- One of six legs that hold a gantry's beams above a host machine's deck. Six a year.
- Datum: middle of the foot.
- Host: M6 bolts pass along the line of travel, 20 mm either side of the middle, at heights 10, 50, 90, 237 and 265 mm.
- Beam: 60 mm wide, its underside at 320 mm. At the beam's ends, the leg's middle is only 10 mm from the end, and the leg may not stand past it.
- Corner plate: lies on the front face, with M6 screws in the middle of the leg's thickness, 13, 41 and 69 mm below the top.
- At two of the six places, two M5 screws also come down through the beam, 15 mm either side of the middle. They reach 9 mm into the leg.
- Worst load: 1,180 N along the line of travel, 395 mm above the deck, shared by all six.

The beam's end allows 10 mm either side of the leg's middle, so I use 60 x 20 flat bar in 6061-T6, as wide as the beam. It is sawn and squared to 320 mm.

The load bends it across its thin side. Even if only the host bolts up to 90 mm held, 197 N x 305 mm would act there on a section with two 6.6 mm holes: (60 − 13.2) x 20² / 6 = 3,120 mm³, so 19 MPa. That is far below the alloy's yield.

Three M6 threads in the front edge take the corner plate. The two M5 threads in the top go into all six legs, though only two use them; one drawing and one set-up then serve the lot. They are 20 mm deep, past the level of the uppermost M6 hole. The host's upper bolts take four further 6.6 mm holes at 237 and 265 mm, which clear the M6 threads by 7.7 mm.

CAD program (FreeCAD, mm):

```python
"""Leg. All six are alike; the two at the right end use the threads in the top."""

import FreeCAD as App
import Part
from FreeCAD import Vector

RIGHT = Vector(1, 0, 0)
FRONT = Vector(0, -1, 0)
UP = Vector(0, 0, 1)
BOTH = (-1, 1)
G_EIGHTH = 9.73  # the G1/8 port of ISO 228
PITCH = {3: 0.5, 4: 0.7, 5: 0.8, 6: 1.0, 8: 1.25, G_EIGHTH: 0.907, 10: 1.0, 22: 1.5}
TAP_DRILL = {3: 2.5, 4: 3.3, 5: 4.2, 6: 5.0, 8: 6.8}
CLEARANCE = {3: 3.4, 4: 4.5, 5: 5.5, 6: 6.6, 8: 9.0}
THREAD_DEPTH = {4: 9, 5: 13, 6: 14, 8: 18}  # blind threads
CELL = 30
LEG_T, LEG_W, LEG_H = 20, 60, 320
HOST_PITCH, HOST_ZS = 40, (10, 50, 90, 237, 265)
LEG_TOP_THREAD = 20  # tapped on past the bottom of the gusset's upper hole, which no screw reaches
GUSSET_DOWN = 3
DOWN_PITCH = 28


def holes(shape, points, way, d, depth):
    """Plain holes into the face that looks that way."""
    return shape.cut([Part.makeCylinder(d / 2, depth, Vector(*p) - way * depth, way) for p in points])


def tapped(shape, points, way, size, depth=None):
    """Blind threads, drilled three pitches deeper."""
    depth = depth or THREAD_DEPTH[size]
    shape = holes(shape, points, way, size, depth)
    return holes(shape, points, way, TAP_DRILL[size], depth + 3 * PITCH[size])


def leg_screw_drops(count):
    """How far a gusset's screws lie under the top of its leg."""
    return [(k + 1) * DOWN_PITCH - CELL / 2 for k in range(count)]


def drilled_leg():
    leg = Part.makeBox(LEG_T, LEG_W, LEG_H, Vector(-LEG_T / 2, -LEG_W / 2, 0))
    leg = holes(leg, [(LEG_T / 2, s * HOST_PITCH / 2, z) for s in BOTH for z in HOST_ZS], RIGHT, CLEARANCE[6], LEG_T)
    return tapped(leg, [(0, -LEG_W / 2, LEG_H - drop) for drop in leg_screw_drops(GUSSET_DOWN)], FRONT, 6)


leg = drilled_leg()
leg = tapped(leg, [(0, s * CELL / 2, LEG_H) for s in BOTH], UP, 5, LEG_TOP_THREAD)

result = leg.removeSplitter()
Part.show(result)
```
